The latch drive on the back of a port door has a lead screw and a belt. This part boxes it in, so that what it sheds stays out of a chip tool's clean space. Datum: the centre of the door's back face; x sideways, z up.

- **Posts:** four, 40 mm high, with M4 threads in their ends, at x ±169 mm, z −106 and 133 mm.
- **Contents:** within x ±174 mm and z −112 to 138 mm, up to 39 mm deep.
- **Door leg:** below z −120 mm, 32 mm deep.
- **Wiring:** a bundle 8.4 mm thick enters from below at x −135 mm, about 9 mm from the door. The cover must come off toward the tool with the bundle in place.
- **Room:** x ±190 mm, z up to 154 mm; 46 mm deep with screw heads.
- **Motion:** it rides on the door and its lift, so weight counts.
- **Surroundings:** wiped with isopropanol.
- **Quantity:** 400 a year.

A shallow tray does this job, cut and bent from one sheet without a mould. In 1.2 mm aluminium 5052 it weighs about 0.46 kg; steel of that thickness would put 1.3 kg on the lift. 5052 bends well, and anodising gives it a surface that can be wiped.

The tray measures 360 × 263 mm outside. Its lower wall passes 2 mm above the leg. The back rests on the four posts, and the walls end 0.5 mm short of the door, so the posts alone set its position. With button heads it reaches 40 + 1.2 + 2.2 = 43.4 mm, inside the 46 mm allowed.

The walls stop 3 mm short of each corner, which keeps the bends apart and saves welding. Small openings remain there, so the box catches debris but is not sealed.

The bundle's inlet is a notch 16 mm wide, open toward the door, so the cover lifts away over the wiring. A 2 mm edge grommet still leaves 12 mm for the bundle.

CAD program (build123d, mm):

```python
"""Door cover."""

from functools import cache
from build123d import *

SIDES = (-1, 1)
X, Y, Z = Vector(1, 0, 0), Vector(0, 1, 0), Vector(0, 0, 1)
CLEAR = {3: 3.4, 4: 4.5, 5: 5.5, 6: 6.6, 8: 9}  # ISO 273 medium
DOOR_COVER, DOOR_COVER_T, DOOR_SPACER = (180, -118, 145), 1.2, 40
DOOR_SPACERS, DOOR_INLET_X, DOOR_INLET = [(s * 169, z) for s in SIDES for z in (-106, 133)], -135, (16, 17)
CUT = Mode.SUBTRACT


def at(point, way=Z, x=None):
    """A place whose z points along way."""
    return Plane(origin=point, x_dir=x or (Y if abs(Vector(way).X) > 0.99 else X - Vector(way) * Vector(way).X), z_dir=way).location


def on_y(points, y):
    return [(x, y, z) for x, z in points]


def both(half):
    """A right half and its mirror image, as one run of corners."""
    return [*half, *[(-c[0], *c[1:]) for c in reversed(half)]]


def shifted(corners, du, dv):
    return [(c[0] + du, c[1] + dv, *c[2:]) for c in corners]


def inset(corners, d, closed=True):
    """The same run of corners, d to its left."""
    out, n = [], len(corners)
    for k, c in enumerate(corners):
        p = Vector(*c[:2])
        a, b = p - Vector(*corners[k - 1][:2]), Vector(*corners[(k + 1) % n][:2]) - p
        if not closed:
            a, b = (b if k == 0 else a), (a if k == n - 1 else b)
        a, b = a.normalized(), b.normalized()
        q = p + Z.cross(a + b) * (d / (1 + a.dot(b)))
        r = c[2] if len(c) > 2 else 0
        out.append((q.X, q.Y, r and r - (d if a.cross(b).Z > 0 else -d)))
    return out


def bent(corners, t):
    """The section of a bent sheet that lies to the left of a run of corners."""
    return [*corners, *reversed(inset(corners, t, closed=False))]


def outline(corners):
    """A sketch through corners (u, v) or (u, v, radius)."""
    with BuildSketch() as sketch:
        Polygon(*[c[:2] for c in corners], align=None)
        for c in corners:
            if len(c) > 2 and c[2]:
                fillet(sketch.vertices().sort_by_distance(c[:2])[0], c[2])
    return sketch.sketch


def across(axis, level):
    """The plane across an axis; it takes (y, z), (x, z) or (x, y)."""
    return Plane.YZ.offset(level) if axis == X else Plane.XZ.offset(-level) if axis == Y else Plane.XY.offset(level)


def prism(axis, corners, start, end, mode=Mode.ADD):
    extrude(across(axis, start) * outline(corners), amount=end - start, dir=axis, mode=mode)


def rod(points, way, d, length, mode=Mode.ADD):
    with Locations(*[at(p, way) for p in points]):
        Cylinder(d / 2, length, align=(Align.CENTER, Align.CENTER, Align.MIN), mode=mode)


def drill(points, way, d, depth):
    rod(points, way, d, depth, CUT)


def clear(points, way, m, depth):
    drill(points, way, CLEAR[m], depth)


def notch(grow):
    """The door cover's inlet for cable and hose, open toward the door."""
    half, depth = DOOR_INLET[0] / 2 + grow, DOOR_INLET[1] + grow
    return both([(half, 0), (half, depth, half - 1)])


@cache
def make_door_cover():
    """A tray; y = 0 is the inside of its back, 40 mm from the door's back face, and y points toward the tool. The walls stop 3 mm short of each corner, just past the bends."""
    (half, low, high), t, lip = DOOR_COVER, DOOR_COVER_T, 0.5 - DOOR_SPACER
    r, gap = 2 * t, 3
    with BuildPart() as cover:
        prism(Z, bent([(half, lip), (half, t, r), (-half, t, r), (-half, lip)], t), low + gap, high - gap)
        prism(X, bent([(lip, low), (t, low, r), (t, high, r), (lip, high)], t), gap - half, half - gap)
        clear(on_y(DOOR_SPACERS, 0), Y, 4, t)
        prism(Z, shifted(notch(0), DOOR_INLET_X, lip), low, low + t, CUT)
    return cover.part


result = make_door_cover()
```
